- Closes the dry hull of an underwater vehicle behind its flooded nose, and carries sensors. Sea pressure 3.07 MPa; 60 a year.
- Datum: front face and axis; y to starboard, z up; angles from the top toward port. Hull 190.5 diameter.
- Both ends: clamp ridge 179, neck 170. A 159.6 nose spigot enters 10 mm in front; a 159.9 sealed spigot enters 23 mm behind. At the top of each end, 85 from the axis, a 3 mm dowel reaches 4 mm in: pressed in front, free behind.
- Facing forward, M10 x 1 stems at (±36, 40), (0, 0), (48, 0); M16 x 1.5 at (0, 50); M4 studs at (0, −28), (36, −40), (−28, −46).
- On the flank, M10 x 1 stems: hydrophones 40 diameter under cast windows at x 62, 111° and 249°; modem transducer 68 diameter at x 65, 180°; flush depth sensor 18 diameter at x 108, 128°.
- Two magnet keys, 19.6 × 27.6 with a 15.6 mm plug, at x 114, 20° and 96°. Their reed switches lie inside, 69 from the axis.
- Two countersunk M3 bonding screws at x 69, 83° and 277°.

One cross wall can hold all the forward-facing stems, with the nose's water on one side and dry leads on the other. It stands 40 mm behind the front face and is 12 mm thick. Over the 160 mm bore it sees between 0.75 and 1.24 × 3.07 × (80/12)² = 102 and 169 MPa, depending on how firmly its rim holds it. Stress rises at the tapped holes, so a proof test must confirm it.

The flank keeps the full 15 mm from bore to skin, because the sensors need flats and thread depth. The hydrophone seats leave 6 mm at their thinnest. Under the keys' 7 mm wells 4 mm remain over a 16 mm circle, which brings the magnets close to their switches.

The cap is bored from solid 6061-T6 bar from both sides, so wall and hull are one piece without a joint to seal. Each flank seat is then milled at its own angle.

CAD program (FreeCAD, mm):

```python
"""Forward end cap. Its origin is on the axis, in the front face; the stations (JOINT_X, DEPTH_X and the like) count aft from the vehicle's nose, 176 ahead of it."""

import math
import FreeCAD as App
import Part
from FreeCAD import Vector

HULL_R = 95.25
MOUTH_R = 80  # seal bores and ring frames
JOINT_X = (174, 338)
FLANGE_W = (4, 4)  # the flange between two hull faces carries the depth load
RIDGE_R, NECK_R = 89.5, 85  # the ridge that a clamp grips and the neck behind it
RIDGE_TOP, RIDGE_FOOT = 6.3, 7.5  # a flank of 15 degrees draws the faces together; flanks and faces are anodised but unpainted
CLAMP_OVER = 18  # a clamp reaches this far over each hull section
NECK_END = CLAMP_OVER + 0.2
DOWEL_D, DOWEL_R, DOWEL_DEEP = 3, 85, 4.6  # one dowel clocks each screwed joint
FORE_X = JOINT_X[0] + FLANGE_W[0] / 2
FORE_END = JOINT_X[1] - FLANGE_W[1] / 2
FORE_WALL = (40, 52)  # pressure wall, from the cap's front face
STEM_D, STEM_PITCH = 10, 1  # M10 x 1 penetrator stems with a face O-ring
POWER_STEM_D, POWER_STEM_PITCH = 16, 1.5
GUEST_PORTS, POWER_PORT = ((-36, 40), (36, 40)), (0, 50)  # y, z on the pressure wall
PROBE_PORT, VACUUM_PORT = (0, 0), (48, 0)
DEPTH_X, DEPTH_CLOCK, DEPTH_D, DEPTH_SEAT = 284, 128, 18, 89  # flush on the flank, where it feels no ram pressure
PINGER_SEAT, FORE_ANODE, TRIM_SEAT = (0, -28), (36, -40), (-28, -46)
WINDOW_X, WINDOW_CLOCKS, WINDOW_D, WINDOW_FLOOR = 238, (111, 249), 66, 86
BOND_X, BOND_CLOCKS = 245, (83, 277)  # bare screw heads, where a meter finds the hull's metal under the paint
MODEM_X, MODEM_D, MODEM_SEAT = 241, 68, 88.5
KEY_X, KEY_CLOCKS, KEY_SIZE, KEY_CORNER, KEY_FLOOR = 290, (20, 96), (20, 28), 4.2, 91  # the main key, and the key that arms the drives
KEY_WELL_D = 16
KEY_WELL_DEEP = 7
COARSE = {3: 0.5, 4: 0.7}
X, Y, Z = Vector(1, 0, 0), Vector(0, 1, 0), Vector(0, 0, 1)
AFT = App.Rotation(Y, 90)
FORE = App.Rotation(Y, -90)


def radial(x, clock, r=0):
    """A place r from the axis whose z points outward."""
    return App.Placement(Vector(), App.Rotation(X, clock)) * App.Placement(Vector(x, 0, r), App.Rotation())


def turned(points, axis=Z, side=X):
    """A solid turned about an axis; each point is a distance along the axis and a radius."""
    corners = [axis * a[0] + side * a[1] for a, b in zip(points, [*points[1:], points[0]]) if math.dist(a, b) > 1e-6]
    face = Part.Face(Part.makePolygon([*corners, corners[0]]))
    solid = face.revolve(Vector(), axis, 360)
    if solid.Volume < 0:
        solid.reverse()
    return solid


def bore(place, d, depth, pitch=0, sink=0, reamed=False):
    """A drilled hole that runs along -z of its place, with its drill point and countersink. A tapped one is drawn at its major diameter."""
    r = d / 2
    core = round(d - pitch - 0.2 * reamed, 2) / 2
    drill_depth = depth + 2 * pitch + 0.6 * reamed
    over = 1  # the cutter stands proud of the mouth
    mouth = [(over, sink / 2 + over), (r - sink / 2, r)] if sink else [(over, r)]
    below = [(-depth, r), (-depth, core), (-drill_depth, core), (-drill_depth - 0.6 * core, 0)]
    return turned([*mouth, *below, (over, 0)]).transformed(place.toMatrix())


def tapped(place, d, depth, pitch=None, sink=0):
    return bore(place, d, depth, pitch or COARSE[d], sink)


def dowel_hole(place, depth=DOWEL_DEEP):
    return bore(place, DOWEL_D, depth, reamed=True)


def slip_hole(place, depth=DOWEL_DEEP):
    """Takes the free end of a dowel."""
    return bore(place, DOWEL_D + 0.2, depth)


def round_seat(place, d, height=12, lead=0):
    """A round milled flat. Its place lies on its floor; lead is a chamfer at its mouth."""
    r = d / 2
    return turned([(0, 0), (0, r), (height - lead, r), (height, r + lead), (height, 0)]).transformed(place.toMatrix())


def pocket(place, length, width, corner, height=12):
    """A milled flat: a rectangle with round corners. Its place lies on its floor."""
    box = Part.makeBox(length, width, height, Vector(-length / 2, -width / 2, 0))
    uprights = [e for e in box.Edges if e.BoundBox.ZLength > height / 2]
    return box.makeFillet(corner, uprights).transformed(place.toMatrix())


CLAMP_END = [(0, RIDGE_R - 0.3), (0.3, RIDGE_R), (RIDGE_TOP, RIDGE_R), (RIDGE_FOOT, NECK_R), (NECK_END, NECK_R), (NECK_END, HULL_R - 0.3), (NECK_END + 0.3, HULL_R)]
LEAD_IN = [(0, MOUTH_R + 1.1), (4, MOUTH_R)]  # 15 degrees, for the O-rings


def on_wall(yz):
    """A place on the wet face of the forward end cap's pressure wall."""
    return App.Placement(Vector(FORE_WALL[0], *yz), FORE)


FORE_L = FORE_END - FORE_X
OUTSIDE = [*CLAMP_END, *((FORE_L - x, r) for x, r in reversed(CLAMP_END))]
INSIDE = [*LEAD_IN, (FORE_WALL[0], MOUTH_R), (FORE_WALL[0], 0), (FORE_WALL[1], 0), (FORE_WALL[1], MOUTH_R),
          *((FORE_L - x, r) for x, r in reversed(LEAD_IN))]

WINDOW_PLACES = [radial(WINDOW_X - FORE_X, clock, WINDOW_FLOOR) for clock in WINDOW_CLOCKS]
MODEM_PLACE = radial(MODEM_X - FORE_X, 180, MODEM_SEAT)
KEY_PLACES = [radial(KEY_X - FORE_X, clock, KEY_FLOOR) for clock in KEY_CLOCKS]
KEY_WELL_PLACES = [radial(KEY_X - FORE_X, clock, KEY_FLOOR - KEY_WELL_DEEP) for clock in KEY_CLOCKS]
DEPTH_PLACE = radial(DEPTH_X - FORE_X, DEPTH_CLOCK, DEPTH_SEAT)
FORE_SEATS = [*(round_seat(place, WINDOW_D) for place in WINDOW_PLACES),
              round_seat(MODEM_PLACE, MODEM_D + 2),
              *(pocket(place, *KEY_SIZE, KEY_CORNER) for place in KEY_PLACES),
              *(round_seat(place, KEY_WELL_D, height=KEY_WELL_DEEP, lead=0.6) for place in KEY_WELL_PLACES),
              round_seat(DEPTH_PLACE, DEPTH_D + 0.4, height=7)]
BOND_PLACES = [radial(BOND_X - FORE_X, clock, HULL_R) for clock in BOND_CLOCKS]
FORE_BORES = [dowel_hole(App.Placement(Vector(0, 0, DOWEL_R), FORE)),
              slip_hole(App.Placement(Vector(FORE_L, 0, DOWEL_R), AFT)),
              *(tapped(on_wall(yz), STEM_D, 14.5, STEM_PITCH) for yz in (*GUEST_PORTS, PROBE_PORT, VACUUM_PORT)),
              tapped(on_wall(POWER_PORT), POWER_STEM_D, 15.5, POWER_STEM_PITCH),
              *(tapped(on_wall(yz), 4, 7.4) for yz in (PINGER_SEAT, FORE_ANODE, TRIM_SEAT)),
              *(tapped(place, STEM_D, 11, STEM_PITCH) for place in (*WINDOW_PLACES, MODEM_PLACE)),
              tapped(DEPTH_PLACE, STEM_D, 11.5, STEM_PITCH),
              *(tapped(place, 3, 9, sink=6.9) for place in BOND_PLACES)]

cap = turned([*OUTSIDE, *reversed(INSIDE)], X, Y)
for cutter in (*FORE_SEATS, *FORE_BORES):
    cap = cap.cut(cutter)

result = cap
Part.show(result)
```
